- Lid on the foot of a bench robot. It hides the waist's cable coil and forms the coil's ceiling.
- Datum: waist axis, x forward, height from the foot's rim.
- Foot: half-round front of 75 radius, straight sides 150 apart, back to a column face at x = −118. Its rim is 7.5 wide at the front and along the sides to x = −70, 13 wide from there back, and may be threaded anywhere. Along the column there is none.
- Two upright gussets, 12 thick, stand on the outer edges from the column to x = −80. They, the column's face and the rim behind x = −78 are left as cast, and painted.
- Underneath: a cable tray 1 mm below the rim and a drum 1.5 below. The cables stand 0.4 below.
- Overhead: the shoulder's motor housing can swing down to 9 mm above the rim.
- Number a year: 150. It must lift off for access to the coil.

Below there is no room: the cables stand 0.4 mm under the rim, so the underside must be flat, with no stiffening beads or fasteners inside the opening. Above there are 9 mm. A flat 1.5 mm sheet with button heads takes 3.15 of them and leaves almost 6 for the swinging housing.

I cut it from 5052 by laser, tumble it and paint it. The outline stays 0.5 inside the foot's edge and 1 off the column. Two notches clear the gussets by 2.5 in front and 2 at the side. Against cast faces, gaps of 0.3 and 0.5 would be too tight: the faces can lie 0.6 out, before paint, and some lids would need filing. With notches only 0.5 clear, the lid would also reach 1.5 back onto the cast rim in front of the gussets, and 0.5 onto it beside them; where that stands proud, it would prop the lid up. With the wider gaps it drops in without fitting and lies on the milled rim alone. The slits that this leaves are behind the coil.

Five M3 screws hold it: two on each side and one at the front, 71.5 from the centre line or axis. That puts three of them near the middle of the 7.5 rim; the rear two sit where it is 13 wide. More would add nothing, as the lid carries no load.

The part in CadQuery (millimetres):

```python
"""Foot cover."""

import cadquery as cq

CLEAR = {3: 3.4, 4: 4.5, 5: 5.5}
FOOT_R = 75
COLUMN_FRONT = -118
GUSSET_R, GUSSET_T = 38, 12
FOOT_COVER_T, FOOT_SCREW_R, FOOT_SCREW_X = 1.5, 71.5, (-74, -5)


def panel(a0, a1, b0, b1, t, r):
    return (
        cq.Workplane("XY")
        .center((a0 + a1) / 2, (b0 + b1) / 2)
        .rect(abs(a1 - a0), abs(b1 - b0))
        .extrude(t)
        .edges("|Z")
        .fillet(r)
    )


def foot_plan(inset, rear):
    r = FOOT_R - inset
    return (
        cq.Workplane("XY")
        .moveTo(0, r)
        .lineTo(rear, r)
        .lineTo(rear, -r)
        .lineTo(0, -r)
        .threePointArc((r, 0), (0, r))
        .close()
    )


FOOT_SCREWS = [(x, s * FOOT_SCREW_R) for x in FOOT_SCREW_X for s in (1, -1)] + [(FOOT_SCREW_R, 0)]

cover = foot_plan(0.5, COLUMN_FRONT + 1).extrude(FOOT_COVER_T)
for s in (1, -1):  # clears the gussets and the cast rim round them
    cover = cover.cut(
        panel(
            COLUMN_FRONT - 5,
            COLUMN_FRONT + GUSSET_R + 2.5,
            s * (FOOT_R - GUSSET_T - 2),
            s * (FOOT_R + 5),
            FOOT_COVER_T,
            1,
        )
    )
cover = (
    cover.faces(">Z")
    .workplane(origin=(0, 0, 0))
    .pushPoints(FOOT_SCREWS)
    .hole(CLEAR[3])
)

result = cover
```
